- Four posts hang a drone's battery shelf below the tray's roof.
- Faces: the roof's underside and the shelf's top lie 56.5 mm apart and must be parallel.
- On the post's axis, a 6 mm long M3 stud comes down through the roof, 1.5 mm thick, and an M3 × 6 screw comes up through the shelf, 2 mm thick.
- Nothing else comes closer than 6 mm to that axis.
- Load: shelf, packs, gimbal and camera, together about 2.6 kg. In a heavy landing at three times weight that is some 19 N of pull on each post.
- Outdoor use, with vibration from six rotors.
- 480 a year.

At 19 N the load hardly matters. The post is sized by its threads and by the distance it has to keep.

I make it from bright 6061 bar: faced to length, then drilled and tapped at both ends in the lathe. Facing gives square ends and an even 56.5 mm, which keeps the shelf parallel to the roof.

- Diameter: 5 mm, which leaves 1 mm of wall round the M3 thread. It stays well inside the 6 mm of free radius.
- Thread: 6.5 mm deep, with the core drilled to 8.5 mm so the tap has room. The stud reaches in 4.5 mm and the screw 4 mm, so neither touches bottom before it clamps.
- Ends: a 0.3 mm chamfer takes off the burr, so the faces sit flat on the laminate.

Both ends are alike, so it can't be fitted the wrong way round.

The model, in CadQuery:

```python
"""Tray post."""

import cadquery as cq

M3 = 3
M3_CORE = 2.5
POST_L = 56.5
POST_D = 5
POST_THREAD = 6.5

core = POST_THREAD + 2

result = (
    cq.Workplane("XY")
    .circle(POST_D / 2)
    .extrude(POST_L)
    .edges("%CIRCLE")
    .chamfer(0.3)
    .faces(">Z")
    .workplane()
    .cboreHole(M3_CORE, M3, POST_THREAD, core)
    .faces("<Z")
    .workplane()
    .cboreHole(M3_CORE, M3, POST_THREAD, core)
)
```
